Threaded rods clamp an air filter down on a thin stainless shelf. Their lower ends pull upward under the shelf, beside the filter's opening, where 1.5 mm sheet alone would bend. A bracket on each side must take this pull.

Interfaces, measured from the inner side face of a welded duct, 25 mm deep, that runs under the shelf's edge:
- two M8 rods, 18 mm from the duct and 230 mm apart along it
- an 18 mm sealing washer and a nut under each rod's hole
- the edge of the shelf's opening, 47 mm from the duct; nothing may cover the opening

Each rod pulls with 400 N. Shelf and duct are stainless 304. Ethanol and decontamination gas reach it. We need 800 a year.

An angle suits the corner between shelf and duct: a 40 mm leaf under the shelf and a 20 mm leg down the duct's side. The leaf stops 7 mm short of the opening, and the leg fits within the duct's 25 mm.

Thickness follows from the pull. Taken as a cantilever from the leg, 400 N at 15 mm gives 6 N·m. Over 40 mm of a 3 mm leaf the modulus is 60 mm³, so the stress is about 100 MPa. At 1.5 mm it would be four times that, beyond the yield of 304.

The two 9 mm holes lie 18 mm from the duct. An 18 mm washer then sits 3 mm clear of the bend. The bracket is 320 mm long, 45 mm past each hole, to spread the pull along the welds.

It is laser cut and bent from 304, the same steel as its neighbours, so it welds to them without a coating.

The part in build123d (millimetres):

```python
"""Lift bracket. An angle between the filter shelf and a side duct; it takes the pull of two lift rods, 400 N each."""

from itertools import pairwise
from build123d import *

UP = Vector(0, 0, 1)
INSIDE = 1232
WALL = INSIDE / 2
DUCT = (30, 25)
LUG_T = 3
LIFT_X = 568
LIFT_PITCH = 230


def around(middle, size):
    return middle - size / 2, middle + size / 2


def holes(places, d, depth=5, frame=Pos()):
    with Locations([frame * place for place in places]):
        Hole(d / 2, depth)


def band(points, t, radii=None):
    """The section of a bent sheet: the points follow one face, with the metal on their left; radii are inside."""
    near = [Vector(p) for p in points]
    lefts = [UP.cross(b - a).normalized() for a, b in pairwise(near)]
    far = [p + (u + v) * (t / (1 + u.dot(v))) for p, u, v in zip(near, lefts[:1] + lefts, lefts + lefts[-1:])]
    bends = list(zip(radii or [t] * len(near), (u.cross(v).Z > 0 for u, v in pairwise(lefts))))
    with BuildSketch() as section:
        with BuildLine():
            FilletPolyline(near, radius=[r + t * left for r, left in bends])
            FilletPolyline(far, radius=[r + t * (not left) for r, left in bends])
            Line(near[0], far[0])
            Line(near[-1], far[-1])
        make_face()
    return section.sketch


def folded(points, t, half, radii=None):
    """A sheet bent to a section in y and z, reaching half to each side."""
    with BuildPart() as sheet:
        with BuildSketch(Plane.YZ):
            add(band(points, t, radii))
        extrude(amount=half, both=True)
    return sheet.part


with BuildPart() as bracket:
    add(folded([(0, -20), (0, 0), (-40, 0)], LUG_T, LIFT_PITCH / 2 + 45))
    holes([Pos(x, LIFT_X + DUCT[0] - WALL) for x in around(0, LIFT_PITCH)], 9)

result = bracket.part
```
